Design the top of a turntable that shows products to a camera. They are up to 250 mm across and weigh up to 3 kg, and may be set down near the edge; 2 mm of sag there is acceptable. It sits on an 80 mm hub with four M5 button-head screws on a 65 mm circle, with 10 mm washers, and nothing may stand above the surface. An 8 × 3 mm magnet must sit in the underside, 87 mm from the axis, to trip a home switch. A robot's foot travels past with its surface 176 mm from the turntable's axis. The carriage under it comes within 114 mm of that axis, with its flat top 21 mm below the top of the hub. A 25 mm finger gap has to remain to both. 2,000 a year, for indoor use.

The finger gap allows a radius of 151 mm, so the disc is 300 mm across and leaves 26 mm. A 250 mm product then has a 25 mm margin all round.

Polycarbonate takes a dropped product without cracking. At 8 mm thick, a strip only as wide as the hub would sag 29.4 × 110³ / (3 × 2,300 × 3,413) = 1.7 mm under 3 kg at the edge, and the full disc is stiffer than that strip.

The finger gap counts underneath too: the disc reaches 150 − 114 = 36 mm over the passing carriage. On the present hub, 10.5 mm thick, it runs only 21 mm above it, which is 4 mm too little even unloaded. A disc that stayed clear of the carriage would be 228 mm across, too small for the product. So the hub's designer is asked for a hub 16.5 mm thick, which leaves 27 − 1.7 = 25.3 mm under load. The four screws are then M5 × 30, 5 mm longer than the thinner hub takes. The home switch's mounting is asked to move up by the same 6 mm, which keeps the switch as near to the magnet. The disc's own shape is the same on either hub. None of these changes is made yet: until the thicker hub is in, the finger gap to the carriage is missed, and the turntable must not be built.

Counterbores 10.5 mm wide and 4 mm deep take washer and head, 3.75 mm together, below the surface, and leave 4 mm of plastic under them. The magnet is bonded in an 8.1 mm pocket, 3 mm deep, flush with the underside.

It is flat work with pockets from both faces, so it is milled from sheet.

The part in build123d (millimetres):

```python
"""Disc."""

import math
from typing import NamedTuple
from build123d import *

SLEW_SCREWS = 65
HUB_T, DISC_D, DISC_T, DISC_COUNTERBORE = 16.5, 300, 8, (10.5, 4)  # the hub asked for, which will hold the disc a finger's gap above the carriage
HOME_MAGNET, HOME_R = (8, 3), 87
UP = (Align.CENTER, Align.CENTER, Align.MIN)
Z = Vector(0, 0, 1)
PITCH = {2: 0.4, 2.5: 0.45, 3: 0.5, 4: 0.7, 5: 0.8, 6: 1, 8: 1.25}


class Holes(NamedTuple):
    """Like holes. places: (mouth, way into the piece). thread: its depth, if d is a thread's size."""
    places: list
    d: float
    depth: float
    thread: float = 0
    sink: float = 0  # countersink's diameter
    counter: tuple = ()  # counterbore's diameter and depth
    reamed: bool = False
    fine: float = 0  # pitch of a fine thread

    @property
    def core(self):
        """The drill's diameter."""
        if not self.thread:
            return round(self.d - 0.2, 1) if self.reamed else self.d
        size = self.d - (self.fine or PITCH[self.d])
        return round(size + 0.001, 2 if size < 3 else 1)

    @property
    def drilled(self):
        return self.depth + 0.6 * self.reamed


def polar(radius, degrees, z=0.0):
    return Vector(radius * math.cos(math.radians(degrees)), radius * math.sin(math.radians(degrees)), z)


def on_circle(diameter, count, z, way, start=0):
    return [(polar(diameter / 2, start + 360 * k / count, z), way) for k in range(count)]


def outline(corners, plane=Plane.XZ):
    """A closed sketch through corners; a third number is that corner's radius."""
    with BuildSketch(plane) as sketch:
        Polygon(*[c[:2] for c in corners], align=None)
        for c in corners:
            if len(c) > 2:
                fillet(sketch.vertices().sort_by_distance((c[0], c[1], 0))[0], c[2])
    return sketch.sketch


def turned(corners):
    """A half section of (radius, z), revolved about z."""
    with BuildPart() as body:
        revolve(outline(corners), Axis.Z)
    return body.part


def drill(*patterns):
    """Cuts the holes out of the part that is being built."""
    for h in patterns:
        r = h.d / 2
        if h.counter:
            mouth = [(h.counter[0] / 2, -0.2), (h.counter[0] / 2, h.counter[1]), (r, h.counter[1])]
        elif h.sink:
            mouth = [(h.sink / 2 + 0.2, -0.2), (r, h.sink / 2 - r)]
        else:
            mouth = [(r, -0.2)]
        full = h.thread or h.depth + 0.5 * h.reamed
        floor = [(r, full), (h.core / 2, full), (h.core / 2, h.drilled)] if h.core < h.d else [(r, full)]
        tool = turned([(0, -0.2), *mouth, *floor, (0, h.drilled)])
        add([Plane(at, z_dir=way).location * tool.solid() for at, way in h.places], mode=Mode.SUBTRACT, clean=False)


def disc_hub_holes(top=HUB_T):
    return Holes(on_circle(SLEW_SCREWS, 4, top, -Z, 45), 5.3, top + 1)


def disc_holes():
    return {"screws": disc_hub_holes(DISC_T)._replace(counter=DISC_COUNTERBORE),
            "magnet": Holes([(Vector(0, HOME_R, 0), Z)], HOME_MAGNET[0] + 0.1, HOME_MAGNET[1])}  # it trips the home switch


with BuildPart() as disc:
    Cylinder(DISC_D / 2, DISC_T, align=UP)
    drill(*disc_holes().values())

result = disc.part
```
